An electrical cabinet gets three extra floor fixings beside it, drilled once it stands in place. Each starts from a vertical steel strap, 40 wide, that hangs down the cabinet's side to just above the floor. Measured from the floor, the strap takes M8 bolts at heights 20 and 56, with their heads outward; a screw head begins at 122. The piece to design joins that strap to two half-inch anchors, at least 40 apart, set through it into concrete. A socket must reach the anchor nuts past the bolt heads. There are 140 mm of free floor beside the strap. It steadies the cabinet and carries none of its weight. Plant-room floor, sometimes damp; 900 a year.

A plain angle is enough: one leg on the strap, one on the floor. I cut it from 5 mm S235 steel, 40 wide like the strap, and bend it once. The upright leg is 75 high and stays clear of the screw head above it.

The floor leg is 92 long, with 13 mm holes at 32 and 75 from the heel. The M8 heads stick out to about 10 mm from the heel, so the nearer hole leaves some 21 for a socket's radius. The holes are 43 apart, and the outer one keeps 10 mm of metal to the end. A half-inch masonry bit is up to 13.5 across, so I'd open both to 14 for drilling in place.

The upright leg has 9 mm holes at 20 and 56. The lower one's edge is only about 5 mm from the bend and would be pulled oval if cut first, so it is drilled after bending. Tumbling takes off the sharp edges, and zinc plating suits a damp floor.

CAD program (build123d, mm):

```python
"""Anchor bracket. Angle with its heel on the origin."""

from build123d import *

CLEAR = {4: 4.5, 6: 6.6, 8: 9, 10: 11, 12: 13.5}
BRACKET_W, BRACKET_T, BRACKET_L, BRACKET_H = 40, 5, 92, 75
BRACKET_HOLE, BRACKET_HOLE_XS, BRACKET_BOLT_ZS = 13, (32, 75), (20, 56)


def bent(path, t, radius=None):
    """Section of sheet t thick that lies to the left of a path; the inside radius is t, unless one is given."""
    radius = radius or t
    points = [Vector(*p) for p in path]
    ways = [(b - a).normalized() for a, b in zip(points, points[1:])]
    lefts = [Vector(-w.Y, w.X) for w in ways]
    mitres = [lefts[0], *((a + b) / (1 + a.dot(b)) for a, b in zip(lefts, lefts[1:])), lefts[-1]]
    others = [p + m * t for p, m in zip(points, mitres)]
    with BuildSketch() as section:
        Polygon(*points, *others[::-1], align=None)
        for a, b, near, far in zip(ways, ways[1:], points[1:], others[1:]):
            inside, outside = (far, near) if a.cross(b).Z > 0 else (near, far)
            fillet(section.vertices().sort_by_distance(inside)[0], radius)
            fillet(section.vertices().sort_by_distance(outside)[0], radius + t)
    return section.sketch


with BuildPart() as bracket:
    extrude(Plane.XZ * bent([(0, BRACKET_H), (0, 0), (BRACKET_L, 0)], BRACKET_T), BRACKET_W / 2, both=True)
    with Locations(*[(x, 0, BRACKET_T) for x in BRACKET_HOLE_XS]):
        Hole(BRACKET_HOLE / 2)
    with Locations(*[Plane.YZ * Pos(0, z) for z in BRACKET_BOLT_ZS]):
        Hole(CLEAR[8] / 2)

result = bracket.part
```
